Design the top end of a slicer's column. It holds the sheet shells in shape and takes the screws of a sheet cap above. Measure x from the middle and y rearward from the column's front face.

The part stands on the spine, a channel 127 wide from y = 52 to 115.5. The shells' inner faces run straight through these points on each side: (55, 1.9), (69.9, 14), (69.9, 213) and (50.3, 232.6). A front strip is held by one M4 screw at x = 0, 4 below the part's top.

Two upright slots in the front, at x = ±28.6, have rubber lips that fill x = 15.6 to 41.6 and reach 10 behind the sheet. The strip and its lips must slide in from above. A fitter must also reach down to a motor 56 wide with its middle at x = 5, which stands behind the spine from y = 123 on.

It carries sheet metal and a leaning hand. We build 150 a year.

The strip's screw decides the thickness, because its M4 thread goes into the part's front edge. In 7.94 mm plate, 2 mm of metal stay above and below it. The plate is stainless 304, laser cut, then drilled and tapped in a jig, and welded to the top of the spine.

Its outline follows the shells' inner faces, so they lie close to it all round. The corners are rounded by 8 mm to keep clear of the bends.

Two notches in the front edge, from x = 14 to 43 and 12 mm deep, let the rubber lips pass when the strip is slid down. Behind the spine an opening of 84 × 74.5 mm lies above the motor, so it can be reached once the cap is off. Ten M4 threads round the edge hold the cap.

CAD program (CadQuery, mm):

```python
"""Column head. Here the column's front face is at y = -60, and the part's top at z = 1312."""

import math
import cadquery as cq

BOTH = (-1, 1)
SKIN = 1.9
BAR = 6.35
BED = 7.94
PITCH = {3: 0.5, 4: 0.7, 5: 0.8, 6: 1, 8: 1.25, 10: 1.5, 12: 1.75}
SPINE_WIDE = 127
COL_X = SPINE_WIDE / 2 + BAR + SKIN
COL_FRONT = -60
COL_REAR = 174.5
COL_TOP = 1312
COL_FLAT, COL_CHAMFER, COL_CORNER = 56, 13, COL_REAR - 20.5
CAP_SCREWS = [(s * x, y) for s in BOTH for x, y in ((22, -36), (52, -38), (58, 70), (58, 130), (40, COL_REAR - 14))]


def paired(points):
    """The right half of an outline, bottom to top, and its mirror image."""
    return [*points, *[(-x, y) for x, y in reversed(points)]]


def column_outline(inset):
    return [(COL_FLAT - inset / 2, COL_FRONT + inset), (COL_X - inset, COL_FRONT + COL_CHAMFER + inset / 2), (COL_X - inset, COL_CORNER - inset / 2), (COL_X - 20.5 - inset / 2, COL_REAR - inset)]


underside = cq.Workplane("XY", origin=(0, 0, COL_TOP - BED))

plate = underside.polyline(paired(column_outline(SKIN))).close().extrude(BED).edges("|Z").fillet(8)

# Two notches in the front edge, from x = 14 to 43 and back to y = -46
notches = (
    underside.pushPoints([(s * (14 + 43) / 2, -46 - 10) for s in BOTH])
    .rect(43 - 14, 20)
    .extrude(BED)
    .edges("|Z")
    .fillet(2)
)

# Window, from y = 70 to 30 short of the column's rear
window = (
    underside.center(0, (70 + COL_REAR - 30) / 2)
    .rect(2 * 42, COL_REAR - 30 - 70)
    .extrude(BED)
    .edges("|Z")
    .fillet(10)
)

# Blind M4 thread in the front edge, drilled three pitches deeper and ending in the drill's point
size, depth = 4, 9
drill = size - PITCH[size]
drill_depth = depth + 3 * PITCH[size]
strip_screw = (
    cq.Workplane("XY", origin=(0, COL_FRONT, COL_TOP - BED / 2))
    .polyline([
        (0, SKIN),
        (size / 2, SKIN),
        (size / 2, depth),
        (drill / 2, depth),
        (drill / 2, drill_depth),
        (0, drill_depth + drill / 2 / math.tan(math.radians(59))),
    ])
    .close()
    .revolve(360, (0, 0, 0), (0, 1, 0))
)

result = (
    plate.cut(notches)
    .cut(window)
    .copyWorkplane(cq.Workplane("XY", origin=(0, 0, COL_TOP)))
    .pushPoints(CAP_SCREWS)
    .hole(4)
    .cut(strip_screw)
)
```
